The back of a mains outlet must be closed after its contacts are in, by a push from behind. The outlet's body is 24 mm square, with a rib 4.4 mm wide at x = 4.9 reaching y = 13. Dimensions run from its centre and its rear face.

In the sides at x = ±12 are pockets 4.6 mm wide and 0.7 mm deep, centred on y = 0, from 9.9 to 12.6 mm forward of the rear face. The contacts' tails pass out backwards: a neutral eye 4.8 x 4.8 mm at (4.9, 5.35), an earth eye 4.4 mm in x by 4.8 mm in y at (-7, -5.8), and a live tab 6.35 x 0.8 mm at (4.6, -9.95). The eyes begin 5.6 mm behind the rear face. Pushing in a plug loads the closure with up to 67 N through the contacts. It is needed 96,000 times a year, for dry rooms.

A moulded snap-on lid in PA6 V0 insulates and needs no screws. The plate is 1.5 mm thick and 23.6 mm square, with an extension that covers the body's rib. It ends well before the eyes.

Three windows let the tails through. The two for the eyes have 0.15 mm round them and the live one 0.2 mm, so the lid can be threaded over the finished contacts.

Two hooks, 7 mm wide, 1.2 mm thick and 12.5 mm long, reach along the body's sides. Their barbs catch 10 mm forward of the rear face, which leaves 0.1 mm of play. They spring out by about 0.5 mm on the way in, a strain of 1.5 x 1.2 x 0.5 / 10² = 0.9 %. Each then holds half of the 67 N.

A small window under each barb lets a mould pin form its underside, so this part needs no slides.

The part in FreeCAD (millimetres):

```python
"""Outlet cap."""

import math

import FreeCAD as App
import Part
from FreeCAD import Vector


class Clip:
    # wings at x = +-half, web at y = -web, wings' end, the leaves' edges, their throat and tip
    def __init__(self, half, web, ear, span, leaf):
        self.half, self.web, self.ear, self.span, self.leaf = half, web, ear, span, leaf


BLADE_X, EARTH_X, EARTH_Y, BLADE_PITCH = 4.9, -7, -0.8, 12.7
NEUTRAL_Y, LIVE_Y = EARTH_Y + BLADE_PITCH / 2, EARTH_Y - BLADE_PITCH / 2
BODY = 24
DRAFT = 0.5
KEY_W, KEY_TOP = 4.4, 13  # rib over the T slot, which also keys the outlet
LID_T = 1.5
HOOK_W = 7
HOOK_T = 1.2
HOOK_L = 12.5
CATCH_W = 4
CATCH_AT = 10
CATCH = 0.5
STRIP = 0.8
STRIP_R = 1.6
STRIP_BEND = STRIP_R + STRIP / 2
LIVE_CLIP = Clip(2.8, 4.9, 4.3, (-2.9, 3.1), ((0.5, -2.5), (2, 1)))  # 15 N a leaf on the thinnest blade, 1.4
NEUTRAL_CLIP = Clip(4.4, 2.2, 4.9, (0.7, 4.9), ((0.3, -2.5), (2, 1)))  # 13 N a leaf on a 20 A plug's cross blade
EARTH_CLIP = Clip(3, 5.15, 3.3, (-2.2, 2.2), ((2.25, -2), (3.4, 1.4)))  # 10 N a leaf on the pin of 4.75, which makes first
PUSH_ON = 6.35
LIVE_TAB = (BLADE_X - LIVE_CLIP.span[0] - PUSH_ON / 2, LIVE_Y - LIVE_CLIP.half)
CURL_R = STRIP_R
NEUTRAL_BUS_Y = NEUTRAL_Y - NEUTRAL_CLIP.web + STRIP / 2 + CURL_R
EARTH_BUS_Y = EARTH_Y - EARTH_CLIP.half - STRIP / 2 - CURL_R


def web_span(clip):
    return STRIP_BEND - clip.half, clip.half - STRIP_BEND


def lid_box(x, y, width, depth):
    """Box through the lid's thickness, centred on x, y."""
    return Part.makeBox(width, depth, LID_T, Vector(x - width / 2, y - depth / 2, -LID_T))


cap = lid_box(0, 0, BODY - 0.4, BODY - 0.4).multiFuse([
    lid_box(0, 0, BODY + 2 * HOOK_T, HOOK_W),
    lid_box(BLADE_X, (KEY_TOP - 0.2) / 2, KEY_W - 0.4, KEY_TOP - 0.2),
])
for at, span in (((BLADE_X, NEUTRAL_BUS_Y), web_span(NEUTRAL_CLIP)), ((EARTH_X, EARTH_BUS_Y), EARTH_CLIP.span)):
    cap = cap.cut(lid_box(*at, span[1] - span[0] + 0.3, 2 * (CURL_R + STRIP) + 0.3))
cap = cap.cut(lid_box(*LIVE_TAB, PUSH_ON + 0.4, STRIP + 0.4))
for side in (-1, 1):
    cap = cap.cut(lid_box(side * (BODY - 1) / 2, 0, 1, CATCH_W))

inset = HOOK_L * math.tan(math.radians(DRAFT))
for side in (-1, 1):
    # the wedge narrows along y, so it is stood up along z
    hook = Part.makeWedge(
        -HOOK_T / 2, 0, -HOOK_W / 2, -HOOK_W / 2 + inset, -HOOK_T / 2 + inset,
        HOOK_T / 2, HOOK_L, HOOK_W / 2, HOOK_W / 2 - inset, HOOK_T / 2 - inset,
    )
    hook.rotate(Vector(0, 0, 0), Vector(1, 0, 0), 90)
    hook.translate(Vector(side * (BODY + HOOK_T) / 2, 0, 0))
    points = [
        Vector(side * (BODY / 2 + x), -CATCH_W / 2, z)
        for x, z in ((0.3, CATCH_AT), (-CATCH - 0.1, CATCH_AT), (-CATCH - 0.1, CATCH_AT + 0.4), (0.3, HOOK_L))
    ]
    catch = Part.Face(Part.makePolygon(points + points[:1])).extrude(Vector(0, CATCH_W, 0))
    cap = cap.fuse(hook).fuse(catch)

result = cap.removeSplitter()
Part.show(result)
```
